A drone's granule hopper hangs from the middle of its lid, but a motor stands exactly there. We need a piece that carries the pull round the motor, 40 a year.

Heights count from the lid's top, distances from its centre. The motor is 36 mm across and 40 mm high, with a rubber collar 42 mm across and 1.5 mm high at its foot. Above it, a U-shaped 5 mm rod comes down with threaded legs 22 mm apart. The legs end at 41.5 mm and take M5 nuts above and below your part. On one side a filler cap begins 40 mm from the centre. The lid is stiffened beneath and can be drilled for M4 screws on both sides of the motor.

The full hopper weighs 12 kg; at 2 g the pull is 235 N. Dust and damp.

A hat-shaped strip goes over the motor and needs only a laser, a press brake and a drill. I use 3 mm 5052 sheet, 28 mm wide, because it bends without cracking at an inside radius of 3 mm.

The legs stand 38 mm apart inside, 1 mm clear of the motor on each side. The top is 52 mm high, which leaves room under it for the lower nuts. The feet turn outward; their bends rise over the rubber collar, and each foot ends at 39 mm, 1 mm short of the filler cap.

Each rod leg pulls 118 N, 9.5 mm inside the strip's leg. Across the 5.5 mm hole that gives 1,120 / 33.8 = 33 MPa. In the feet, 12 mm from leg to screws, it is 1,410 / 28.5 = 49 MPa. The sheet yields near 190 MPa. Two M4 screws hold each foot.

The holes are drilled in a jig after bending, and the piece is anodised.

The part in CadQuery (millimetres):

```python
"""Bridge. Spans the gearmotor along its own x, and hangs the hopper."""

import cadquery as cq

CLEAR = {3: 3.4, 4: 4.5, 5: 5.5}
BRIDGE_T, BRIDGE_W, BRIDGE_SPAN, BRIDGE_H, BRIDGE_FOOT, BRIDGE_SCREW = 3, 28, 38, 52, 17, (7, 32.5)
LOOP_D = 5
LOOP_R = 11


def corners(x, y):
    return [(i * x, j * y) for i in (-1, 1) for j in (-1, 1)]


BRIDGE_SCREWS = corners(*BRIDGE_SCREW)

inside = BRIDGE_SPAN / 2
outside = inside + BRIDGE_T
end = outside + BRIDGE_FOOT

strip = (
    cq.Workplane("XZ")
    .polyline([
        (-end, 0), (-inside, 0), (-inside, BRIDGE_H - BRIDGE_T),
        (inside, BRIDGE_H - BRIDGE_T), (inside, 0), (end, 0),
        (end, BRIDGE_T), (outside, BRIDGE_T), (outside, BRIDGE_H),
        (-outside, BRIDGE_H), (-outside, BRIDGE_T), (-end, BRIDGE_T),
    ])
    .close()
    .extrude(BRIDGE_W / 2, both=True)
)

# The bends have an inside radius of one thickness.
bends = strip.edges("|Y").filter(lambda e: abs(e.Center().x) < outside + 1)
strip = bends.filter(lambda e: 1 < e.Center().z < BRIDGE_H - 1).fillet(BRIDGE_T)
bends = strip.edges("|Y").filter(lambda e: abs(e.Center().x) < outside + 1)
strip = bends.filter(lambda e: not 1 < e.Center().z < BRIDGE_H - 1).fillet(2 * BRIDGE_T)

screw_holes = (
    cq.Workplane("XY")
    .pushPoints([(y, x) for x, y in BRIDGE_SCREWS])
    .circle(CLEAR[4] / 2)
    .extrude(BRIDGE_H)
)
loop_holes = (
    cq.Workplane("XY")
    .pushPoints([(-LOOP_R, 0), (LOOP_R, 0)])
    .circle(CLEAR[LOOP_D] / 2)
    .extrude(BRIDGE_H + 1)
)
bridge = strip.cut(screw_holes).cut(loop_holes)

result = bridge
```
